A 5 mm wire rope leaves a lifting arm downward through a 30 mm hole in the arm's thin steel floor. When the load swings sideways or back toward the pillar, the rope must meet something kinder than the hole's edge.

- The rope hangs 25 mm behind the arm's front end, on the centre line. The sheave it comes from has its axis 50 mm above the arm's underside.
- The underside is 50 mm wide with 6 mm corner radii.
- Three M3 threads lie on the centre line, 53, 143 and 233 mm behind the front end, in a 3 mm wall. The screws are M3 x 8.
- It wears, so it must come off without unthreading the rope.
- Dry, dusty hall; 60 a year.

Acetal slides well on wire rope and wears before the rope does. A flat strip is all the job needs, so it is laser-cut from 5 mm sheet and its screw holes are drilled in a jig. With that thickness an M3 x 8 screw just fills the 3 mm wall.

The strip is 38 mm wide, the flat left between the arm's corner radii, and 245 mm long, to reach past the last screw.

A 12 mm slot surrounds the rope with 3.5 mm on each side. The rope therefore touches plastic at a lean of about 4 degrees, long before it has used the 12.5 mm of play in the steel hole. The slot is open at the front, so the strip slides off past the rope. The cost is that a rope swung straight outward isn't guarded. It meets the steel edge at about 13 degrees, since it also unwraps from the sheave, whose pitch diameter is 80 mm.

The part in FreeCAD (millimetres):

```python
"""Rope guide. x runs along the arm toward its front end, which lies at x = 1025; the rope hangs at x = 1000. The top face, z = 5, lies on the arm's underside."""

import FreeCAD as App
import Part
from FreeCAD import Vector

OUTER_LENGTH = 1000
CLEAR = {3: 3.4, 4: 4.5, 5: 5.5, 6: 6.6, 8: 9, 10: 11, 12: 13.5, 16: 18}  # ISO 273 medium up to M12; M16 has 0.5 more
OUTER_NOSE = 25
GUIDE_X, GUIDE_W, GUIDE_T, GUIDE_SCREWS, ROPE_SLOT = 780, 38, 5, (792, 882, 972), 12
LINK_END = OUTER_LENGTH + OUTER_NOSE

p = Part.makeBox(LINK_END - GUIDE_X, GUIDE_W, GUIDE_T, Vector(GUIDE_X, -GUIDE_W / 2, 0))
corners = [e for e in p.Edges if abs(e.CenterOfMass.z - GUIDE_T / 2) < 1e-6]
p = p.makeFillet(5, corners)

r = ROPE_SLOT / 2
x0, x1 = LINK_END - OUTER_NOSE, LINK_END + OUTER_NOSE
sides = Part.makePolygon([Vector(x0, -r, 0), Vector(x1, -r, 0), Vector(x1, r, 0), Vector(x0, r, 0)])
end = Part.Arc(Vector(x0, r, 0), Vector(x0 - r, 0, 0), Vector(x0, -r, 0)).toShape()
slot = Part.Face(Part.Wire(sides.Edges + [end])).extrude(Vector(0, 0, GUIDE_T))
p = p.cut(slot)

for x in GUIDE_SCREWS:
    p = p.cut(Part.makeCylinder(CLEAR[3] / 2, GUIDE_T + 2, Vector(x, 0, -1)))

result = p
Part.show(result)
```
